Eight red LED digits show position and fault codes through a window in a controller's aluminium wall. This part closes the window, lets the lit digits be read and hides the circuit board behind them.

Requirements, measured from the window's centre and the wall's inner face:
- The window is 74.5 mm long and 15 mm high.
- The digits' faces lie 2 mm behind the wall's inner face, in a row 71.8 mm long.
- A rotary dial, 13.6 mm in diameter, turns in the same wall, 49.5 mm to one side.
- Nothing may stand proud of the wall outside.
- The front is wiped with alcohol now and then.
- Build rate: 500 a year.

Smoked red acrylic passes the digits' light and darkens everything else. It is a flat plate, laser-cut, which needs no tool and leaves a clean edge.

It goes behind the wall, so nothing stands proud. At 81.5 x 22 mm it overlaps the window by 3.5 mm all round, enough for a frame of transfer tape. The end still stops 1.9 mm short of the dial. With 2 mm to the digits, a 1.5 mm plate leaves 0.5 mm, less the tape, so it doesn't press on them.

Alcohol is the weak point, because it can craze acrylic, mostly at stressed or cut edges. Here the edges are covered by the wall and the plate is bonded flat without bending. The exposed face should still be tested with the cleaner in use.

The part in CadQuery (millimetres):

```python
"""Display filter."""

import cadquery as cq

CORNER_R = 1
WINDOW_L = 74.5
WINDOW_H = 15
FILTER_LAP = 3.5
FILTER_T = 1.5
length = WINDOW_L + 2 * FILTER_LAP
width = WINDOW_H + 2 * FILTER_LAP
t = FILTER_T

result = (
    cq.Workplane("XY")
    .box(length, width, t, centered=(True, True, False))
    .edges("|Z")
    .fillet(CORNER_R)
)
```
